This axle drives a small rolling toy of 0.4 kg. Take x from the toy's middle plane, positive to the left.

It runs in two closed plastic bearings, bored 3.75 mm: the left one from x 10 to 12.7, the right one from −10 to −15.85. A gear 3.2 mm wide must stand at x 12.8 to 16. The two wheel hubs are 4.8 mm long, with their inner faces at x ±16. Gear and wheels are pressed on, and their bores will be moulded to suit your seats.

The axle goes in from the left with gear and left wheel already on it. The right wheel follows. Line staff have no gauges for setting positions. The torque reaches 0.1 N m when a clutch slips, and one wheel may carry the whole weight. 200,000 a year, used indoors.

With no gauges on the line, the axle itself has to place what is pressed onto it. I give it a 3.6 mm middle, which runs in the bearings with 0.15 mm of play, and 2.8 mm ends. The shoulders are at x −16 and 12.8.

The right wheel stops on one shoulder and the gear on the other, and the left wheel stops against the gear. The whole is 41.6 mm long and ends flush with the hubs. No part of it is thicker than its journals, so it slides through both closed bearings from the left.

On a 2.8 mm seat, 0.1 N m gives 16 × 100 / (π × 22) = 23 MPa in shear. The toy's weight on the left wheel, 6.6 mm outside the bearing, adds 4 × 6.6 / 2.16 = 12 MPa in bending. Soft steel is ample.

At this volume the ends are extruded from 3.6 mm wire, with no turning. Both tips have a 0.3 mm chamfer.

Smooth seats miss the torque. Once the plastic has relaxed to a grip of some 10 MPa, at a friction of 0.15, a gear on a smooth seat holds only 0.15 × 10 × π × 2.8² × 3.2 / 2 = 59 N mm of the 100 it must carry. So both seats have a fine straight knurl of 24 ridges, rolled on to stand 0.05 mm over the 2.8 mm, which cuts its own grooves in the bores. It measures 2.9 mm across and stops 0.4 mm short of shoulder and tip, to leave the rolling dies room. The gear sits on 2.8 mm of its length, where the ridges press on the plastic with 100 / 1.4 / (24 × 0.05 × 2.8) = 21 MPa. Acetal or nylon bears that.

CAD program (CadQuery, mm):

```python
"""Axle, drawn along z: the program's z is the toy's x, positive to the left, from the same middle plane."""

import cadquery as cq

FINAL_W = 3.2
SHAFT_D = 3.6
SEAT_D = 2.8
SHAFT_CHAMFER = 0.3
WHEEL_W = 4
WHEEL_X = 16.8
FINAL_X = 12.8
WHEEL_HUB_X = FINAL_X + FINAL_W
AXLE_END = WHEEL_X + WHEEL_W
KNURL_RIDGES, KNURL_H, KNURL_END = 24, 0.05, 0.4  # the knurl stops short of shoulder and tip, to leave the rolling dies room


def shaft():
    """Right wheel; both journals; gear and left wheel."""
    seat, journal, c = SEAT_D / 2, SHAFT_D / 2, SHAFT_CHAMFER
    return (
        cq.Workplane("XZ")
        .polyline([
            (0, -AXLE_END),
            (seat - c, -AXLE_END),
            (seat, -AXLE_END + c),
            (seat, -WHEEL_HUB_X),
            (journal, -WHEEL_HUB_X),
            (journal, FINAL_X),
            (seat, FINAL_X),
            (seat, AXLE_END - c),
            (seat - c, AXLE_END),
            (0, AXLE_END),
        ])
        .close()
        .revolve(360, (0, 0, 0), (0, 1, 0))
        .rotate((0, 0, 0), (0, 0, 1), 100)
    )


def knurl(start, end):
    """The straight ridges on a seat, which cut their own grooves in a pressed bore."""
    crest = SEAT_D / 2 + KNURL_H
    ridge = (
        cq.Workplane("XY")
        .polyline([(0, 0), (-2 * KNURL_H, 2 * KNURL_H), (-2 * KNURL_H, -2 * KNURL_H)])
        .close()
        .extrude(end - start - 2 * KNURL_END)
        .val()
    )
    return (
        cq.Workplane("XY", origin=(0, 0, start + KNURL_END))
        .polarArray(crest, 0, 360, KNURL_RIDGES)
        .eachpoint(lambda loc: ridge.moved(loc), useLocalCoordinates=True)
    )


def make_axle():
    return shaft().union(knurl(-AXLE_END, -WHEEL_HUB_X)).union(knurl(FINAL_X, AXLE_END))


result = make_axle()
```
